Two lamps light an underwater camera at 100 m, so 120 bodies are needed a year. Distances run back from the lamp's front. A domed glass with a flange 25 mm wide presses on the body at 5 mm, sealed by an O-ring of 20 mm bore and 1.5 mm cord. A ring with an M27 x 1 inner thread, ending at 17.5 mm, holds the glass down. An LED module, 17 mm in diameter, lies from 5.8 to 13.5 mm and sheds up to 12 W, which has to reach the water. Its lead needs some room behind it, and a 4.6 mm jacketed cable leaves at the back through a watertight joint. A split clamp of 30 mm bore grips the body from 25 to 49 mm.

The heat settles the material. Aluminium 6061-T6 carries 12 W from the module, bonded in its 17 bore, to the front of the barrel and the tail, which stand in the water clear of the clamp. All the forms are round, so it is turned from bar in two chuckings and anodised; the O-ring groove is cut with a face-grooving tool in the same chucking as the front face.

The front face at 5 carries the glass. Its groove is 20 to 24 in diameter and 1.15 deep, which squeezes the 1.5 cord by 23%. The M27 thread ends in a relief 3 wide, before a shoulder at 18. The ring stops 0.5 short of that shoulder, so its force lands on the glass.

The barrel is 30 in diameter up to 49, to suit the clamp, then tapers to the tail at 55.

Behind the LED a 13 bore gives its lead room. The cable enters through a cup 8 wide and 14 deep, which is filled with resin and needs no separate gland.

The model, in FreeCAD:

```python
"""Lamp body."""

import FreeCAD as App
import Part
from FreeCAD import Vector

PLAY = 0.2  # added to the cable's diameter for its hole
EDGE = 0.5
PORT_M = 10
SEAL_DEPTH = 1.15
CABLE_D = 4.6
PEN_CUP = 14
LAMP_D = 30
LAMP_L = 55
LAMP_M = 27
BEZEL_LIP = 2
WINDOW = (25, 3)
LAMP_FACE, LAMP_SHOULDER, LAMP_BARREL, LAMP_TAIL = BEZEL_LIP + WINDOW[1], 18, 49, 14
LAMP_NECK = LAMP_M - 1.6
RELIEF_W = 3
LAMP_BORE, LED_Z, LAMP_ROOM, LAMP_SEAL = 17, (5.8, 13.5), (13, 38), (24, 20)  # the seal's groove outside and inside


def rod(d, z0, z1):
    """A rod about the axis from z0 to z1."""
    return Part.makeCylinder(d / 2, z1 - z0, Vector(0, 0, z0))


def sleeve(d, bore, z0, z1):
    return rod(d, z0, z1).cut(rod(bore, z0, z1))


profile = [
    (0, LAMP_FACE),
    (LAMP_M / 2 - EDGE, LAMP_FACE),
    (LAMP_M / 2, LAMP_FACE + EDGE),
    (LAMP_M / 2, LAMP_SHOULDER - RELIEF_W),
    (LAMP_NECK / 2, LAMP_SHOULDER - RELIEF_W),  # thread relief
    (LAMP_NECK / 2, LAMP_SHOULDER),
    (LAMP_D / 2, LAMP_SHOULDER),
    (LAMP_D / 2, LAMP_BARREL),
    (LAMP_TAIL / 2, LAMP_L),
    (0, LAMP_L),
    (0, LAMP_FACE),
]
wire = Part.makePolygon([Vector(x, 0, z) for x, z in profile])
body = Part.Face(wire).revolve(Vector(0, 0, 0), Vector(0, 0, 1), 360)

body = body.cut(sleeve(*LAMP_SEAL, LAMP_FACE, LAMP_FACE + SEAL_DEPTH))
body = body.cut(rod(LAMP_BORE, LAMP_FACE, LED_Z[1]))
body = body.cut(rod(LAMP_ROOM[0], LED_Z[1], LAMP_ROOM[1]))
body = body.cut(rod(CABLE_D + PLAY, LAMP_ROOM[1], LAMP_L))
body = body.cut(rod(PORT_M - 2, LAMP_L - PEN_CUP, LAMP_L))

result = body.removeSplitter()
Part.show(result)
```
